- Lowest outer skin of a round white dome, in the bay left of the door as seen from outside. It closes the gap between platform rim and wall, and keeps light out.
- Datum: the dome's axis, the hall floor, and the upright plane through the axis at the door. The bay runs from that plane to 22.5° left.
- Behind it is a steel rim of 2,514 mm radius, with M8 threads at 1,925 mm height, at 2.8°, 8.4°, 14.1° and 19.7°.
- The wall skin above starts at 2,330 mm height, at the bottom of a groove about 2,820 mm in radius. The groove's lower lip is at 2,850 mm radius and 2,240 mm height.
- At 22.5° a hollow rib runs up the seam, half of it on this skin and half on the next bay's, and goes on into the wall skin above. It stands about 20 mm proud halfway up the skirt, and bridges the groove at about 2,915 mm radius.
- Above 1,975 mm height the doorway must stay free. Its side sheet stands 7° off the door plane, with its back 111 mm from the axis.
- It passes on about 0.5 kN from wall and roof.
- In the dome's plain bays the skin is closed all the way up to the wall.
- Two a year.

The skin curves both ways, from an upright band at the rim out to the groove's lip, so it is thermoformed from 6 mm ABS V0, which is white right through and needs no paint. At two a year it cannot have a mould of its own. It is formed as a whole skirt bay and then trimmed.

The trimming makes an L. Below 1,975 mm a band about 100 mm high runs the full bay, so all four 9 mm holes stay. Only the screws at 14.1° and 19.7° have skin above them, so these two take nearly all the load, about 0.25 kN each. On an 8 mm screw in 6 mm of ABS that is about 5 N/mm², which the skin bears easily. Above that, everything toward the door is cut away along the side sheet, with 0.18 mm left for glue. The top edge ends at 2,330 mm, where the groove hides the joint, except across the half rib at the far seam, where it shows. At the door plane and at the far seam the edge stops 0.5 mm short, so that neighbouring bays do not touch.

CAD program (build123d, mm):

```python
"""Left door skirt."""

from functools import cache
from math import asin, cos, degrees, radians, sin, sqrt, tan
from typing import NamedTuple
from build123d import *

class Tube(NamedTuple):
    """A stock hollow section; a round one has no height."""

    w: float
    h: float | None
    wall: float


def around(radius, angle, z=0, side=0):
    """The point at that radius and angle, moved sideways along the tangent."""
    return Vector(radius, side, z).rotate(Axis.Z, angle)


METRIC = {3: (0.5, 3.4, 5.5, 2.5), 4: (0.7, 4.5, 7, 3), 5: (0.8, 5.5, 8.5, 4), 6: (1, 6.6, 10, 5), 8: (1.25, 9, 13, 6), 10: (1.5, 11, 16, 8), 12: (1.75, 13.5, 18, 10), 16: (2, 17.5, 24, 14), 20: (2.5, 22, 30, 17)}
BUTT = 0.18  # glue line where a formed piece meets another edge to edge
HEAD_Z = 1570
YOKE_H = 100
PAD_T = 25
CROWN_TUBE = Tube(100, 180, 5)
RADIAL_TUBE = Tube(60, 100, 4)
RIM_TUBE = Tube(50, 100, 4)
GIRDER_Z = HEAD_Z + YOKE_H + PAD_T
FRAME_Z = GIRDER_Z + CROWN_TUBE.h
DECK_Z = FRAME_Z + RADIAL_TUBE.h
DOME_R, DOME_Z, WALL_ARC, WALL = 3000, 3350, 3800, 6
BAND_R, BAND_Z, SKIRT_MID, GROOVE_LIP, GROOVE_FLOOR, GROOVE_TOP = 2520, 1990, (2700, 2100), (2850, 2240), (2820, 2335), 2410
SHOULDER_Z, SHOULDER_R, CREASE_R, CROWN_Z = 4470, 150, 50, 5090
BAY, SEAM_GAP = 22.5, 1
SKIRT_TOP, WALL_TOP = 2330, 4600  # skirt and wall meet at the bottom of the groove; the wall ends under the roof
RIB_H, RIB_FLAT, RIB_R, RIB_FLANK, RIB_ROOT, RIB_DEPTH, RIB_BEND = 30, 28, 45, 35, 35, 110, 130
RIB_FOOT, RIB_SKIRT, RIB_KNEE, RIB_SHOULDER, RIB_HEAD = (2490, 1985), (2712, 2082), (2890, 2235), (2855, 4495), (2600, 4552)  # the crest; its ends sink into the wall
SHORT_RIB_TIP, SHOULDER_RIB_TIP, RIB_RUN = (2960, 2950), (2915, 4090), 0.06  # a short rib follows that share of a long one's arc, then fades
EAVE_BOLT_R, EAVE_BOLTS = 2580, (-BAY / 3, 0, BAY / 3)
RIM_SCREW_Z, RIM_PITCH = FRAME_Z + RIM_TUBE.h / 2, BAY / 4
DOOR_X = 90
DOOR_Y = -2410
RECESS_W, RECESS_TOP, SPLAY = 984, 4200, 7
DOORWAY_R = 6


def wall_r(z):
    """The outside radius of the barrel at that height."""
    return DOME_R - WALL_ARC + sqrt(WALL_ARC**2 - (z - DOME_Z) ** 2)


ROOF_ARC = (wall_r(SHOULDER_Z) ** 2 + (CROWN_Z - SHOULDER_Z) ** 2) / (2 * (CROWN_Z - SHOULDER_Z))
ROOF_CENTRE = CROWN_Z - ROOF_ARC
RIM_HOLES = [RIM_PITCH * (k + 0.5) for k in range(16)]
CHEEK_Y = {hand: (RECESS_W / 2 + hand * DOOR_X) * cos(radians(SPLAY)) + DOOR_Y * sin(radians(SPLAY)) for hand in (-1, 1)}
CORNER = (Align.MIN, Align.MIN, Align.MIN)


def radial(radius, angle, z):
    """A place on a cylinder about Z, with its own z pointing outward."""
    return Plane(around(radius, angle, z), x_dir=(0, 0, 1), z_dir=around(1, angle)).location


def upward(edges):
    """The edges of a profile drawn as (x, z), in order and each running up."""
    return [e if (e @ 1).Y > (e @ 0).Y else e.reversed() for e in sorted(edges, key=lambda e: (e @ 0.5).Y)]


def corners(outline, *points):
    return [outline.vertices().sort_by_distance((*p, 0))[0] for p in points]


def grown(profile, out):
    """All that lies between the dome's axis and a profile moved outward by out."""
    rows = [[edge @ t + (edge % t).rotate(Axis.Z, -90) * out for t in (0, 0.5, 1)] for edge in profile]
    with BuildSketch() as outline:
        with BuildLine():
            for edge, points in zip(profile, rows):
                Line(points[::2]) if edge.geom_type == GeomType.LINE else ThreePointArc(points)
            Polyline(rows[0][0], (0, rows[0][0].Y), (0, rows[-1][-1].Y), rows[-1][-1])
        make_face()
    return outline.sketch


@cache
def dome_profile():
    """The outside of the dome as (x, z), from below the rim to the crown: skirt, groove, barrel, shoulder, roof."""
    foot, lip, shoulder = (BAND_R, FRAME_Z - 200), (wall_r(GROOVE_TOP), GROOVE_TOP), (wall_r(SHOULDER_Z), SHOULDER_Z)
    with BuildSketch() as outline:
        with BuildLine():
            Polyline((0, CROWN_Z), (0, foot[1]), foot, (BAND_R, BAND_Z))
            ThreePointArc((BAND_R, BAND_Z), SKIRT_MID, GROOVE_LIP)
            Polyline(GROOVE_LIP, GROOVE_FLOOR, lip)
            ThreePointArc(lip, (DOME_R, DOME_Z), shoulder)
            RadiusArc(shoulder, (0, CROWN_Z), -ROOF_ARC)
        make_face()
        fillet(corners(outline, (BAND_R, BAND_Z), GROOVE_LIP, GROOVE_FLOOR, lip), CREASE_R)
        fillet(corners(outline, shoulder), SHOULDER_R)
    return upward(e for e in outline.edges() if (e @ 0.5).X > 1 and (e @ 0.5).Y > foot[1] + 1)


@cache
def rib_crests(long):
    """The ribs of one seam: a long one from the band to the roof, or a short one over the skirt and another over the shoulder."""
    with BuildSketch() as outline:
        with BuildLine():
            ThreePointArc(RIB_FOOT, RIB_SKIRT, RIB_KNEE)
            ThreePointArc(RIB_KNEE, (DOME_R + RIB_H, DOME_Z), RIB_SHOULDER)
            Polyline(RIB_SHOULDER, RIB_HEAD, (0, DOME_Z), RIB_FOOT)
        make_face()
        fillet(corners(outline, RIB_KNEE, RIB_SHOULDER), RIB_BEND)
    skirt, knee, barrel, shoulder, roof = crest = upward(e for e in outline.edges() if (e @ 0.5).X > BAND_R)
    if long:
        return [crest]
    low, high = (Edge.make_three_point_arc(*[barrel @ (start + RIB_RUN * t) for t in (0, 0.5, 1)]) for start in (0, 1 - RIB_RUN))
    return [[skirt, knee, low, Edge.make_tangent_arc(low @ 1, low % 1, SHORT_RIB_TIP)], upward([Edge.make_tangent_arc(high @ 0, -(high % 0), SHOULDER_RIB_TIP), high, shoulder, roof])]


def rib_section(out):
    """A rounded ridge with sloping flanks; its crest lies on the origin."""
    top = RIB_FLAT / 2 + (RIB_R + out) * tan(radians(45 - RIB_FLANK / 2))
    root = top + (RIB_DEPTH + out) * tan(radians(RIB_FLANK))
    with BuildSketch() as section:
        Polygon((top, out), (-top, out), (-root, -RIB_DEPTH), (root, -RIB_DEPTH), align=None)
        fillet(section.vertices().group_by(Axis.Y)[-1], RIB_R + out)
    return section.sketch


def rib(crest, out):
    start = Plane.XZ * crest[0]
    with BuildPart() as ridge:
        with BuildSketch(Plane(start @ 0, x_dir=(0, -1, 0), z_dir=start % 0)):
            add(rib_section(out))
        sweep(path=Plane.XZ * Wire(crest))
    return ridge.part


def seam_plane(angle, off=0):
    """The upright plane of a seam, moved by off toward greater angles, which is the way it looks."""
    return Plane(around(0, angle, 0, off), z_dir=around(1, angle + 90))


@cache
def bay(out):
    """All that lies inside the wall's outside (out = 0) or inside (-WALL), from a long rib on X to the short ribs one bay on, and a little beyond."""
    spare = BAY / 3
    with BuildPart() as solid:
        with BuildSketch(Plane.XZ.rotated((0, 0, -spare))):
            add(grown(dome_profile(), out))
            with Locations((DOME_R / 2 + out, 0)):
                Rectangle(DOME_R, WALL_TOP + 150, align=(Align.MIN, Align.MIN), mode=Mode.INTERSECT)
        revolve(axis=Axis.Z, revolution_arc=BAY + 2 * spare)
        for angle, long in ((0, True), (BAY, False)):
            for crest in rib_crests(long):
                add(rib(crest, out), rotation=(0, 0, angle))
                fillet(solid.edges(Select.NEW), RIB_ROOT - out)
    return solid.part


def on_roof(radius, angle, out):
    """A place on the roof's sphere, with its own z pointing outward."""
    return Pos(0, 0, ROOF_CENTRE) * Rot(0, 0, angle) * Rot(0, degrees(asin(radius / ROOF_ARC)), 0) * Pos(0, 0, ROOF_ARC + out)


EAVE_SEATS = tuple(on_roof(EAVE_BOLT_R, BAY / 2 + a, 1) for a in EAVE_BOLTS)
BAND_SEATS = tuple(radial(BAND_R + 1, a, RIM_SCREW_Z) for a in RIM_HOLES[:4])


@cache
def panel(skirt):
    """One bay of the skirt or of the wall, trimmed and drilled."""
    z0, z1 = (FRAME_Z, SKIRT_TOP) if skirt else (SKIRT_TOP + BUTT, WALL_TOP)
    with BuildPart() as skin:
        with Locations((BAND_R / 1.2, SEAM_GAP / 2, z0)):
            Box(DOME_R, DOME_R, z1 - z0, align=CORNER)
        split(bisect_by=seam_plane(BAY, -SEAM_GAP / 2), keep=Keep.BOTTOM)
        add(bay(0), mode=Mode.INTERSECT)
        add(bay(-WALL), mode=Mode.SUBTRACT)
        with Locations(*(BAND_SEATS if skirt else EAVE_SEATS)):
            Hole(METRIC[8][1] / 2, 2 * WALL)
    return skin.part


hand = -1
skirt = True
door = True

with BuildPart() as skin:
    add(panel(skirt))
    if door:
        with BuildSketch(Plane.YZ.rotated((0, 0, SPLAY))):
            with Locations((CHEEK_Y[hand] + WALL + BUTT, DECK_Z)):
                RectangleRounded(RECESS_W, RECESS_TOP + BUTT - DECK_Z, DOORWAY_R, align=(Align.MAX, Align.MIN))
        extrude(amount=2 * DOME_R, mode=Mode.SUBTRACT)
    if hand < 0:
        mirror(about=Plane.XZ, mode=Mode.REPLACE)

result = skin.part
```
